This is the roof of a floor scrubber's squeegee, the channel from which dirty water is sucked. It stands in detergent all its life.

Datum: the centre of the suction pipe, x forward, y left.
- Two walls, 5 thick and 32 high, hang under it out to y ±390. Their outer faces pass x +27 with radius 900 and x −27 with radius 720; both curve forward at the ends.
- The suction pipe has 35 mm bore.
- Two M8 knobs at (6, ±100) hang the bar on its arm.
- Bumper rollers are bolted with M8 at (82, ±352).
- A rubber end blade buttons in at each end, midway between the walls at y ±377, by a neck 8 × 5 mm.
- Wheel brackets are welded on top at y ±180.

A foot on one end loads it with about 160 N. 200 a year.

Everything on the bar is placed by this plate, so I cut its whole outline and all its holes in one laser program and use it as the jig for welding. It is 3 mm stainless 304, which needs no coating in detergent and welds to the walls and the pipe.

The two edges follow the walls' arcs. The plate is therefore 54 mm wide at the pipe and about 28 mm at the ends, measured fore and aft, and its ends lead, so water is swept to the middle.

The plate isn't the beam. A foot at the end gives 160 N × 0.29 m = 46 N m at the knob; on 3 mm of plate alone, less the knob's hole, that would be about 730 MPa. The two 32 mm walls carry it.

The M8 positions have 10.5 mm holes that centre weld nuts, as 3 mm can't hold the thread. Slots of 8 × 5 mm take the end blades' necks, so these change without tools.

The part in build123d (millimetres):

```python
"""Squeegee top. The origin here lies 765 ahead of the suction pipe's centre, level with the plate's underside."""

import math
from build123d import *

SIDES = (-1, 1)
UP = (0, 0, 1)
FORE = (1, 0, 0)
LEFT = (0, 1, 0)
CUT = Mode.SUBTRACT
WELD_NUT_HOLE = {6: 8, 8: 10.5}  # DIN 929
BAR_HALF = 390
BAR_T = 3
BAR_FRONT, BAR_REAR = (-738, 900), (-792, 720)  # x in the middle and radius of the faces that carry the blades
BAR_X = (BAR_FRONT[0] + BAR_REAR[0]) / 2
BLADE_SCREW_Z = 45
END_BLADE_Y, END_BLADE_WIDTH, END_BLADE_T = 384, 26.5, 5
BAR_ROLLER = (-683, 352)
BAR_KNOB = (-759, 100)


def facing(at, way, x=None):
    """A place whose z axis points that way."""
    way = Vector(way).normalized()
    x = Vector(x or (FORE if abs(way.X) < 0.7 else LEFT))
    return Plane(at, x_dir=x - way * x.dot(way), z_dir=way).location


def at(place, *point):
    """Where a point of a place lies."""
    return tuple((place * Pos(*point)).position)


def axis_of(place, local=UP):
    return tuple(Vector(at(place, *local)) - place.position)


def holes(d, points, z0=-300, z1=300):
    """Holes along z."""
    add([Solid.make_cylinder(d / 2, z1 - z0, Plane((x, y, z0))) for x, y in points], mode=CUT)


def on_bar(face, y, out=0, z=BLADE_SCREW_Z):
    """A place on the squeegee's front or rear face, with z away from the bar."""
    x, r = face
    way = Vector(-math.sqrt(r * r - y * y), y, 0) / r
    return facing(Vector(x + r, 0, z) + way * r, way if face == BAR_REAR else -way) * Pos(0, 0, out)


END_SEATS = [facing(at(on_bar(BAR_REAR, y, -END_BLADE_WIDTH / 2, 0), 0, 0, 0), UP, axis_of(on_bar(BAR_REAR, y))) for y in (-END_BLADE_Y, END_BLADE_Y)]

with BuildPart() as p:
    with BuildSketch():
        with BuildLine():
            front, rear = [ThreePointArc(*[at(on_bar(face, y), 0, 0, 0)[:2] for y in (-BAR_HALF - 2, 0, BAR_HALF + 2)]) for face in (BAR_FRONT, BAR_REAR)]
            Line(front @ 0, rear @ 0)
            Line(front @ 1, rear @ 1)
        make_face()
    extrude(amount=BAR_T, dir=UP)
    holes(35, [(BAR_X, 0)])
    holes(WELD_NUT_HOLE[8], [(x, s * y) for x, y in (BAR_ROLLER, BAR_KNOB) for s in SIDES])
    with Locations(*END_SEATS):
        Box(8, END_BLADE_T, 10, mode=CUT)

result = p.part
```
